Holds a plastic camera mast on a rover's sheet deck and lets its leads through dry. Datum: deck's top face and mast axis, mm.

- Column: box profile 60 x 180, corners R4, glued in with 0.8 all round; its end stands 15.4 above the deck
- Deck and backing plate, 4.9 thick together, with a 35 hole on the axis
- Four M6 screws from below, 44 x 130 apart
- Foam gasket beneath, 2 thick, to be squeezed to 1.4
- Six leads leave through a rubber bung of 29 bore at 6 below the deck; a 15 mm plug must pass beside five leads
- 200 N forward at 348 up; 500 N sideways at 357 up
- Rain, sun; water inside the column must get out
- Five a year

Socket, bosses and cable pipe in one piece would need a mould or a lot of milling. For five a year I print it in PA12 and paint it against the sun.

The forward push gives 200 N x 0.348 m = 70 N m. Over the 44 mm screw spacing that pulls about 0.8 kN on each of two screws, so the floor is 14 mm thick and takes long threaded inserts in blind holes. Their holding force should be tested. Bosses 1.4 mm proud of the underside stop the gasket's squeeze.

The socket is 53.6 mm deep with 2.2 mm walls. Small tapered ribs centre the column in its glue and crush if the profile is oversize.

The pipe fits the 35 mm hole, which centres the foot and guards the leads from the sheet's edge. Its bore is 29 mm. It also rises 10 mm above the socket's floor as a dam, and a 4 mm weep hole at the back lets the water out. Small ribs on the sides and back stand 2 mm proud.

The part in build123d (millimetres):

```python
"""Mast foot. Its origin is on the mast's axis at the foot's underside, 1.4 above the deck's top face; x points forward.
FOOT_TOP, UNDER_DECK and the names that end in _Z count from the ground, FOOT_FLOOR from the origin."""

from build123d import *

PLATE_T = 3.04
SHELL_T = 1.9
DECK_Z = 423
UNDER_DECK = DECK_Z - SHELL_T
DOUBLER_Z = UNDER_DECK - PLATE_T
MAST_D = 66
MAST_W = 186
MAST_R = 7
SLEEVE_WALL, BOND, SOCKET_RIB = 2.2, 0.8, 0.6  # a bed of polyurethane glue takes up the scatter of print and profile
COLUMN_D = MAST_D - 2 * (SLEEVE_WALL + BOND)
COLUMN_W = MAST_W - 2 * (SLEEVE_WALL + BOND)
GASKET_SET, FOOT_TOP, FOOT_FLOOR = 1.4, 492, 14
FOOT_Z = DECK_Z + GASKET_SET
FOOT_SCREWS, FOOT_BOSS, MAST_HOLE = (44, 130), 12, 35
PIPE_BORE = 29
PIPE_Z = DOUBLER_Z - 1
LEDGE = 2
FOOT_LEDGE_L = 34
FOOT_LEDGE_Z = 456
LOW, HIGH = (Align.CENTER, Align.CENTER, Align.MIN), (Align.CENTER, Align.CENTER, Align.MAX)
SIDES = (1, -1)


def grid(size, centre=(0, 0)):
    return [(centre[0] + i * size[0] / 2, centre[1] + j * size[1] / 2) for i in SIDES for j in SIDES]


def socket():
    """The room for the column and its glue."""
    return RectangleRounded(COLUMN_D + 2 * BOND, COLUMN_W + 2 * BOND, MAST_R - SLEEVE_WALL, mode=Mode.PRIVATE)


def socket_ribs(floor, mouth):
    """Tapered ribs that centre the column in its glue, and crush where it is large."""
    sunk = 1 - SOCKET_RIB
    x, y = COLUMN_D / 2 + BOND + sunk, COLUMN_W / 2 + BOND + sunk
    with BuildPart() as ribs:
        with Locations([Location((*p, floor), (180 * (mouth < floor), 0, 0)) for p in [*grid((2 * x, 0.8 * COLUMN_W)), (0, y), (0, -y)]]):
            Cone(1, sunk / 2, abs(mouth - floor) - 1, align=LOW)
    return ribs.part


def ledges(length, z):
    """A small rib on each narrow side of the mast."""
    with BuildPart() as ribs:
        with BuildSketch(Plane.XY.offset(z)):
            with GridLocations(0, MAST_W, 1, 2):
                SlotOverall(length, 2 * LEDGE)
        extrude(amount=LEDGE)
    return ribs.part


with BuildPart() as foot:
    with BuildSketch():
        RectangleRounded(MAST_D, MAST_W, MAST_R)
    extrude(amount=FOOT_TOP - FOOT_Z)
    with BuildSketch(Plane.XY.offset(FOOT_FLOOR)):
        add(socket())
    extrude(amount=FOOT_TOP, mode=Mode.SUBTRACT)
    chamfer(foot.faces().sort_by(Axis.Z)[-1].inner_wires()[0].edges(), 0.6)
    add(socket_ribs(FOOT_FLOOR, FOOT_TOP - FOOT_Z))
    with Locations([(x, y, -GASKET_SET) for x, y in grid(FOOT_SCREWS)]):  # bosses stop the gasket's squeeze and take M6 inserts
        Cylinder(FOOT_BOSS / 2, GASKET_SET, align=LOW)
        Cylinder(3.5, FOOT_FLOOR - 1, align=LOW, mode=Mode.SUBTRACT)
    add(ledges(FOOT_LEDGE_L, FOOT_LEDGE_Z - FOOT_Z))
    with Locations((-MAST_D / 2, 0, FOOT_LEDGE_Z - FOOT_Z)):
        Box(2 * LEDGE, MAST_W - 2 * MAST_R - 2, LEDGE, align=LOW)
    with Locations((0, 0, FOOT_FLOOR + 10)):  # the pipe centres the foot, guards the leads and dams water
        Cylinder(MAST_HOLE / 2 - 0.3, FOOT_FLOOR + 10 + FOOT_Z - PIPE_Z, align=HIGH)
        Cylinder(PIPE_BORE / 2, FOOT_TOP, align=HIGH, mode=Mode.SUBTRACT)
    chamfer(foot.edges().group_by(Axis.Z)[0], 0.6)
    with Locations(Location((-MAST_D / 2, 0, FOOT_FLOOR), (0, 90, 0))):  # weep hole
        Cylinder(2, 10, align=LOW, mode=Mode.SUBTRACT)

result = foot.part
```
